In a robot vacuum's floating brush head, this part holds the motor and two gear stages that turn the roller, and is screwed by its flat back to the head's end face. From the roller's axis (y forward, z up), with depth counted outward from that face: a bearing 16 mm in diameter and 5 mm wide lies at 0, 0, just behind the face, which has a 20 mm opening there; a 3 mm steel pin, 12 mm long, stands at 4.5, 12.5; the motor's axis is at 12.9, 35.4, with a 10 mm boss, 2 mm high, and two M2.5 threads 16 mm apart, square to the line of axes; 2.9 mm screws come through the face at -11.6, 29.9 and 27.5, 14. The gears, with tip diameters of 19.2, 37.9 and 14.1 mm in that order, end 10.4 mm deep, a wheel housing stands at 14.7 mm, the chassis floor lies 12.1 mm under the roller's axis when the head is down, and a lid that holds the pin's outer end must still fit; the roller takes up to 0.12 N·m, hair and dust are all around, and 60,000 are made a year.

All three axes must sit in one piece, or the gears' distances would drift. I make a moulded ABS tray, which shrinks little, with the motor's face as floor and parting plane.

The outline follows the gears, with radii of 11.8, 21.3 and 13 mm round the three axes. With 1.8 mm walls that leaves about 0.5 mm round the largest gear. Under the output, the outline clears the chassis floor by 0.3 mm. The rim at 10.6 mm clears the gears by 0.2 mm and leaves 4.1 mm for a lid. The middle gear, 8.3 mm long, runs between a pad at 1.9 mm and the lid, so it has 10.6 - 1.9 - 8.3 = 0.4 mm of end play.

The peak tooth force at the output is 0.12 / 0.0091 = 13 N. Its bearing sits in a 19.6 mm boss behind the floor, where twelve crush ribs in a 16.3 mm bore take up moulding tolerance. The pin is pressed into a 2.97 mm hole. This is only 1.9 mm deep and can't keep the pin upright against the tooth forces, so the lid must hold the pin's outer end.

Under the motor screws the floor is thinned to 1.4 mm, so that short screws reach their threads. Two posts take the mounting screws from behind, and three lugs take the lid's.

CAD program (build123d, mm):

```python
"""Roller gear case.

The origin lies on the roller's axis, in the plane of the head's end face.
x points forward (the brief's y), y up (the brief's z) and z outward (the brief's depth).
"""

import math
from build123d import *

WALL = 2
DRAFT = 0.6
LEAN = math.tan(math.radians(DRAFT))
ROOT = WALL / 4
BOSS = 6
PILOT = 2.3
SMALL_BOSS = 4.8
SMALL_PILOT = 1.75
R = 163
CASE_WALL = 1.8
MOTOR_HOLES = 8
MOTOR_GRIP = 1.4
CASE_DEEP = 10.6
CASE_LEAN = 70
FIRST, SECOND = (0.8, 15, 46), (0.7, 12, 26)  # module and teeth of the two stages
CASE_MOUNTS, CASE_SCREWS = [(-11.6, 29.9), (27.5, 14)], [(-17.9, 18.1), (24, 0.5), (-14, -1.5)]


def polar(r, angle, centre=(0, 0)):
    return centre[0] + r * math.cos(math.radians(angle)), centre[1] + r * math.sin(math.radians(angle))


def chain(steps):
    """Gear centres, from the output's at the origin, by (distance, direction)."""
    centres = [(0, 0)]
    for distance, direction in steps:
        centres.append(polar(distance, direction, centres[-1]))
    return centres


CASE_GEARS = chain((m * (a + b) / 2, CASE_LEAN) for m, a, b in (SECOND, FIRST))


def outline(points, r=0):
    face = Face(Wire.make_polygon(points))
    return face.fillet_2d(r, face.vertices()) if r else face


def circle(x, y, d):
    return Face(Wire.make_circle(d / 2, Plane((x, y, 0))))


def hull(*circles):
    """The outline that a string takes round circles (x, y, r), given anticlockwise."""
    pairs = list(zip(circles, circles[1:] + circles[:1]))
    ways = [math.degrees(math.atan2(b[1] - a[1], b[0] - a[0]) - math.acos((a[2] - b[2]) / math.dist(a[:2], b[:2]))) for a, b in pairs]
    edges = []
    for (a, b), before, way in zip(pairs, ways[-1:] + ways, ways):
        edges.append(Edge.make_three_point_arc(*(polar(a[2], before + (way - before) % 360 * k / 2, a) for k in range(3))))
        edges.append(Edge.make_line(polar(a[2], way, a), polar(b[2], way, b)))
    return Face(Wire(edges))


def prism(face, z0, z1, draft=DRAFT):
    """The outline at z0, drawn to z1 and narrowing by the draft on its way."""
    solid = Solid.extrude(Pos(0, 0, z0) * face.face(), (0, 0, z1 - z0))
    sides = [f for f in solid.faces() if abs(f.normal_at().Z) < 0.01]
    return solid.draft(sides, Plane((0, 0, z0), z_dir=(0, 0, z1 - z0)), draft) if draft else solid


def post(x, y, d, z0, z1, draft=DRAFT):
    return prism(circle(x, y, d), z0, z1, draft)


def pin(x, y, d, z0, z1):
    return post(x, y, d, z0, z1, 0)


def turned(points, x=0, y=0):
    """A profile of (r, z) points, revolved about the upright through x, y."""
    return Pos(x, y) * Solid.revolve(Plane.XZ * outline(points), 360, Axis.Z).rotate(Axis.Z, -90)


def led_in(x, y, z0, z1, wall):
    """A hole from z0 to z1 with a lead-in; wall: its radii, by their depth."""
    way, mouth = math.copysign(1, z1 - z0), wall[0][0] + 0.3
    return turned([(0, z0 - way), (mouth, z0 - way), (mouth, z0), *((r, z0 + deep * way) for r, deep in wall), (0, z1)], x, y)


def bore(x, y, z0, z1, d):
    return led_in(x, y, z0, z1, [(d / 2, 0.3), (d / 2, abs(z1 - z0))])


def pilot(x, y, z0, z1, d=PILOT):
    """A screw's drafted pilot hole."""
    return led_in(x, y, z0, z1, [(d / 2, 0.3), (d / 2 - abs(z1 - z0) * LEAN, abs(z1 - z0))])


def bearing_seat(z0, z1, d):
    """A loose bore whose crush ribs grip the outer ring."""
    way = math.copysign(1, z1 - z0)
    rib = [(0, z0 + 0.4 * way), (0.2, z0 + 0.4 * way), (0.57, z0 + 1.4 * way), (0.62, z1 + way), (0, z1 + way)]
    return pilot(0, 0, z0, z1, d + 0.3) - [turned(rib, *polar(d / 2 + 0.5, 15 + 30 * k)) for k in range(12)]


def inside_corners(part, low=-R, high=R):
    """The edges between two heights along which faces meet in a sharp hollow corner."""
    sides = {}
    for face in part.faces():
        for edge in face.edges():
            sides.setdefault(edge, []).append((face.normal_at(edge @ 0.5), edge % 0.5))
    hollow = ShapeList(edge for edge, pair in sides.items() if pair[0][0].cross(pair[-1][0]).dot(pair[0][1]) < -0.5)
    return hollow.filter_by_position(Axis.Z, low - 0.01, high + 0.01)


def motor_holes(at, way):
    return [polar(MOTOR_HOLES, way + turn, at) for turn in (90, -90)]


def gear_case(shape, deep, motor, way, lugs):
    """A tray with a bearing seat under the output, a motor face and lugs for its cover."""
    with BuildPart() as case:
        add([prism(shape(), 0, deep), post(0, 0, 19.6, 0, -5)])
        add(prism(shape(CASE_WALL), CASE_WALL, deep + 1, -DRAFT), mode=Mode.SUBTRACT)
        fillet(inside_corners(case.part).group_by(Axis.Z)[-1], ROOT)  # the gears' tips leave room for no more
        add([post(*at, SMALL_BOSS + 0.2, 0, deep) for at in lugs])
        add([bearing_seat(-5, 0, 16), pin(0, 0, 14, -1, 3), pin(*motor, 10.1, -1, 3)], mode=Mode.SUBTRACT)
        add([pin(*at, d, z, CASE_WALL) for at in motor_holes(motor, way) for d, z in ((2.8, -1), (5.2, MOTOR_GRIP))], mode=Mode.SUBTRACT)
        add([pilot(*at, deep, 1.2, SMALL_PILOT) for at in lugs], mode=Mode.SUBTRACT)
    return case.part


def case_outline(inset=0):
    output, middle, motor = ((*at, r - inset) for at, r in zip(CASE_GEARS, (11.8, 21.3, 13)))
    return hull(output, middle, motor, middle)


with BuildPart() as case:
    add(gear_case(case_outline, CASE_DEEP, CASE_GEARS[2], CASE_LEAN, CASE_SCREWS))
    add([post(*at, BOSS, 0, CASE_DEEP - 1) for at in CASE_MOUNTS] + [pin(*CASE_GEARS[1], 5.6, 1, 1.9)])
    add([pilot(*at, 0, CASE_DEEP - 2.2) for at in CASE_MOUNTS] + [bore(*CASE_GEARS[1], 1.9, -1, 2.97)], mode=Mode.SUBTRACT)

result = case.part
```
